Two coaxial brush rollers of a pool robot meet at its middle, and their inner ends need a bearing point. Datum: brush axis and robot's centre plane; x toward the rear, y up, mm.

The roller flanges face each other 3.5 either side of the centre plane. Each has a recess round the axis, at least 30 across, with a bush whose face lies 7.5 from the plane. Both bushes run on one stainless pin, 8 × 35, which you hold. Leave each roller about 1.5 of end float.

The rollers' fins start 5.5 from the plane and sweep a radius of 45.3. Behind is the body's wall, from y 46 down to −33: radius 48 about the axis above it, and upright at x 48 below. It has a slot 4.3 wide and 8.3 high at y −7, and two holes for 2.9 screws at y −26, 7 either side of the plane, driven from the front.

A jam puts 29 N on each roller's rim, and near the inner ends almost all of it comes here; take 60 N in all. Sandy pool water. 60,000 a year.

Every millimetre here is floor that isn't scrubbed, so the support is a plate only 4 mm thick, 1.5 clear of each flange. PBT with 30 % glass makes such a thin plate stiff, and doesn't swell in water and loosen the pin.

The plate widens from a 28 mm round at the axis to a broad back that lies on the curved wall, so the 60 N acts in its strong direction. A hub 14 mm across and 12 long reaches into both recesses. It grips the pin over about twice the plate's thickness, and ends 1.5 mm short of each bush for the float. The bore is 0.08 under the pin's size at its middle, for a press fit.

A tenon of 4 × 8 mm in the wall's slot sets the height and takes the load up and down. The foot, 23 mm wide, spreads two screws to either side and keeps the plate from tipping sideways. A pull toward the front or down hangs on these screws: it tips the plate about the foot's lower edge, 32.5 mm under the axis, 48 mm behind it and 6.5 mm under the screws. The worst pull, forward and down, has an arm of √(32.5² + 48²) = 58 mm, so 60 N draws each screw with 60 × 58 / 6.5 / 2 = 268 N. The foot is 3.5 mm thick and 13 mm high, with the screws at half its height, and bends 5 mm from the screw with up to 268 × 5 / (13 × 3.5² / 6) = 50 MPa. The material breaks at about 130, and at less where the melt joins behind a hole. A foot 2.5 mm thick and 9 mm high would break: with its lower edge only 4.5 mm under the screws and an arm of 57 mm, each screw is drawn with 60 × 57 / 4.5 / 2 = 380 N, which bends such a foot with 380 × 5 / (9 × 2.5² / 6) = 203 MPa. The larger foot still ends 0.5 mm above the wall's lower end and 3 mm clear of the fins, and the 9.5 mm screws reach 6 mm into the wall. The mould parts on the plate's middle plane; one slide forms the sole and screw holes.

The part in build123d (millimetres):

```python
"""Centre support. Built about the brush's axis, with x toward the rear and y up."""

from math import radians, tan
from build123d import *

DRAFT, LEAST_DRAFT = 0.7, 0.55
TIGHT = 0.08  # press fit of the pin in its bore
FAR = 400
SIDES = (1, -1)
SMALL = (2.9, 9.5, 2.3, 3.3, 6.4)
CLEAR = 3
BRUSH_Z = 45
BRUSH_X = 5.5
PLUG_T = 2
PLUG_WEB_Z = 5.5
BUSH_FLANGE = (16, 1.5)
ROLLER_FLOAT = 1.5  # between the hub's end and each roller's bush, which floats on the centre pin
CENTRE_PIN, SUPPORT_T, SUPPORT_R = (8, 35), 4, 14
SUPPORT_FOOT, SUPPORT_SCREW_X, SUPPORT_SCREW_Z, TENON, TENON_Z = (23, 13, 3.5), 7, 19, (8, 3.3), 38  # a tenon locates the support, and two screws from the front hold its foot, given by width, height and thickness
BRUSH_WELL_R = 48


def lean(depth, draft=DRAFT):
    """How far a drafted face moves over that depth."""
    return abs(depth) * tan(radians(draft))


def turned(*profile):
    with BuildPart() as part:
        with BuildSketch(Plane.XZ):
            Polygon(*profile, align=None)
        revolve(axis=Axis.Z)
    return part.part


def peg(d, root, tip, draft=DRAFT):
    """A round boss or core pin along z: d across at its root, drafted toward its tip."""
    return turned((0, root), (d / 2, root), (d / 2 - lean(tip - root, draft), tip), (0, tip))


def pad(w, l, root, tip, r=0.0, draft=DRAFT):
    """A block along z with corner radius r: w x l at its root, drafted toward its tip."""
    grow = lean(tip - root, -draft) if draft < 0 else 0
    with BuildSketch() as sketch:
        RectangleRounded(w + 2 * grow, l + 2 * grow, r + grow) if r else Rectangle(w + 2 * grow, l + 2 * grow)
    wide, narrow = (tip, root) if grow else (root, tip)
    body = Solid.extrude_taper(sketch.face(), (0, 0, abs(tip - root)), abs(draft)) if draft else Solid.extrude(sketch.face(), (0, 0, abs(tip - root)))
    return Plane((0, 0, wide), x_dir=(1, 0, 0), z_dir=(0, 0, narrow - wide)) * body


def block(x0, x1, y0, y1, z0, z1):
    return Solid.make_box(abs(x1 - x0), abs(y1 - y0), abs(z1 - z0), Plane((min(x0, x1), min(y0, y1), min(z0, z1))))


def waisted(d, reach):
    """A hole along z, d across at z = 0, that widens toward both mould halves."""
    return peg(d, 0, reach, -LEAST_DRAFT) + peg(d, 0, -reach, -LEAST_DRAFT)


wall, hub_end = BRUSH_WELL_R, BRUSH_X - PLUG_T + PLUG_WEB_Z - BUSH_FLANGE[1] - ROLLER_FLOAT
(width, height, thickness), foot_y = SUPPORT_FOOT, SUPPORT_SCREW_Z - BRUSH_Z
with BuildPart() as support:
    with BuildSketch():
        with BuildLine():
            seat = CenterArc((0, 0), wall, 0, 65)
            Polyline(seat @ 1, (-SUPPORT_R * 0.8, SUPPORT_R * 0.6), (0, -SUPPORT_R), (wall, foot_y - height / 2), seat @ 0)
        make_face()
        Circle(SUPPORT_R)
        with Locations((wall, TENON_Z - BRUSH_Z)):
            RectangleRounded(2 * TENON[1], TENON[0], 1)
    extrude(amount=SUPPORT_T / 2, both=True)
    add([peg(CENTRE_PIN[0] + 6, 0, s * hub_end) for s in SIDES])
    add([Pos(wall, foot_y) * pad(2 * thickness, height, 0, s * width / 2, draft=LEAST_DRAFT) - block(wall, FAR, -FAR, FAR, -FAR, FAR) for s in SIDES])
    with Locations(*[Plane((wall, foot_y, s * SUPPORT_SCREW_X), z_dir=(1, 0, 0)) for s in SIDES]):
        Hole(SMALL[CLEAR] / 2, thickness + 1)
    add(waisted(CENTRE_PIN[0] - TIGHT, hub_end), mode=Mode.SUBTRACT)

result = support.part
```
